We need a guide, 100,000 a year, for the single push button of a window cleaning robot, to sit between the cover and a small circuit board. Heights are from the board's upper face: the cover has a 17.8 mm hole, its inner seat is a flat ring at 7.4 mm reaching out to 21.6 mm across, and its outer skin lies at 10 mm. The button is 12.1 mm across with a 14 mm flange below, moves 0.8 mm, and its flange must come to rest at 6.2 mm under a spring force of 2 N; a 6 mm square switch stands on the board at the centre, and the board's screw posts, about 5 mm thick, hang from the cover 14.5 mm either side of it and end at the board's upper face.

The board itself can clamp this part. A skirt stands on it by six small pips and a flange, 20.4 mm across and 1.2 mm thick, meets the cover's seat 7.4 mm above the board, so the board's two screws fix everything. A skirt of the full 7.4 mm wouldn't surely be held: the posts stop the board at the same 7.4 mm from the seat, which leaves no squeeze, and with 0.1 mm of moulding error on each part the guide could be 0.2 mm loose. So the skirt's foot ends 0.2 mm short of the board, and its pointed pips are 0.5 mm high, which the board crushes by 0.1 to 0.5 mm. The board is 16 mm wide, narrower than the skirt, so two pips may miss it; the other four bear on it however the guide is turned. The flange still clears the screw posts.

Inside, the bore steps. Below, the skirt is 15.2 mm or more across and lets the button's flange move; at 6.2 mm a shoulder narrows it to about 12.5 mm. That shoulder is the button's upper stop, and the bore above it guides the button with roughly 0.2 mm a side.

The collar rises 1.7 mm above the skin, with a rounded outer edge. I mould it in ABS, parted at the underside of the flange. Skirt and bore both draw from below, so the tool needs no slides.

The part in FreeCAD (millimetres):

```python
"""Button bezel. The board's upper face is at z = 64.6, and +z points out through the cover."""

import FreeCAD as App
import Part
from FreeCAD import Vector
import math

BUTTON_R = 6
BUTTON_BEZEL_R = 8.8
BUTTON_Z = 76.6
BUTTON_SEAT_Z = 72
BUTTON_STOP_Z = 70.8
BOARD_T = 1.6
KEY_Z = 63
FOOT_GAP = 0.2      # between the skirt's foot and the board
PIPS, PIP_H = 6, 0.5      # drawn free; the board crushes them, and at least four bear on it at any turn


def turned(points):
    """A section (radius, z) revolved about an upright axis; a third number beside a point is that corner's own radius."""
    corners = [Vector(p[0], 0, p[1]) for p in points]
    face = Part.Face(Part.makePolygon(corners + corners[:1]))
    solid = face.revolve(Vector(0, 0, 0), Vector(0, 0, 1), 360)
    for p in points:
        if len(p) > 2:
            edges = [e for e in solid.Edges if isinstance(e.Curve, Part.Circle)
                     and abs(e.Curve.Radius - p[0]) < 1e-4 and abs(e.Curve.Center.z - p[1]) < 1e-4]
            solid = solid.makeFillet(p[2], edges)
    return solid


foot, r = KEY_Z + BOARD_T + FOOT_GAP, BUTTON_BEZEL_R
bezel = turned([(r - 1.1, foot), (r + 0.1, foot), (r + 0.2, BUTTON_STOP_Z), (r + 1.4, BUTTON_STOP_Z), (r + 1.35, BUTTON_SEAT_Z), (r, BUTTON_SEAT_Z),
                (r - 0.08, BUTTON_Z - 0.3, 1.4), (BUTTON_R + 0.2, BUTTON_Z - 0.3, 0.4), (BUTTON_R + 0.28, BUTTON_STOP_Z), (r - 1.2, BUTTON_STOP_Z)])
pips = []
for i in range(PIPS):
    a = 2 * math.pi * i / PIPS
    pips.append(Part.makeCone(0.05, 0.25, PIP_H, Vector((r - 0.5) * math.cos(a), (r - 0.5) * math.sin(a), foot - PIP_H)))

result = bezel.multiFuse(pips).removeSplitter()
Part.show(result)
```
